Where the outer wing panel of a survey drone slides onto the centre panel, a pin parallel to the main joining tube stops the panel from twisting and gives the locking screw something to hold. Measured from the joint plane, a nylon block on each side has an 8.2 mm bore from 1.5 to 17.5 mm, and an M3 screw enters each block square to the bore at 9.5 mm, both from below; behind each block at least 10 mm is free. The pin stays in the outer panel and enters the inner block at every rigging, carries about 130 N across its axis, works dry from -40 to +40 C, and is needed 60 times a year.

130 N on an 8 mm pin is only 2.6 MPa in shear, so strength does not decide the material. Weight does: in aluminium 6061-T6 the pin weighs about 5 g, in steel it would weigh about 15.

It is 8 mm bright bar, which fits the 8.2 mm bores as bought, so the outside needs no turning. Both ends are faced and chamfered 1 mm to find the inner bore in the field.

The length is 40 mm, 20 on each side of the joint. The full diameter then reaches 19 mm, past the end of each bore at 17.5, and the chamfer carries no load.

Two M3 threads cross the pin 10.5 and 29.5 mm from one end, in line with the two screws. They lie in one plane, because both screws come from below. The outer screw sets the pin's depth and turn, and the inner one locks the panel. Each hole leaves 2.5 mm of metal on either side. The pin is the same from both ends, so it cannot be fitted wrongly.

The part in build123d (millimetres):

```python
"""Drag pin. A screw through each block runs into it: the outer one sets its depth and its turn while it is bonded in, the inner one locks the panel.
Z runs along the pin from one end; the joint plane is at z = 20, and the screws come along X."""

from build123d import *

PLATE_T = 1.5
PANEL_X = 700
DRAG_PIN_D = 8
DRAG_PIN_L = 40
DRAG_PIN_EDGE = 1
DRAG_BLOCK_L = 16


class Rod(BasePartObject):
    """A round bar from one point to another."""
    def __init__(self, d, start, end, mode=Mode.ADD):
        along = Vector(end) - Vector(start)
        super().__init__(Solid.make_cylinder(d / 2, along.length, Plane(start, z_dir=along)), align=None, mode=mode)


CUT = Mode.SUBTRACT


def about(middle, size):
    return middle - size / 2, middle + size / 2


LOCK_SCREW_X = PANEL_X - PLATE_T - DRAG_BLOCK_L / 2
DRAG_PIN_THREADS = about(DRAG_PIN_L / 2, 2 * (PANEL_X - LOCK_SCREW_X))

with BuildPart() as pin:
    Rod(DRAG_PIN_D, (0, 0, 0), (0, 0, DRAG_PIN_L))
    chamfer(pin.edges().filter_by(GeomType.CIRCLE), DRAG_PIN_EDGE)
    for z in DRAG_PIN_THREADS:
        Rod(3, (-DRAG_PIN_D, 0, z), (DRAG_PIN_D, 0, z), mode=CUT)  # M3

result = pin.part
```
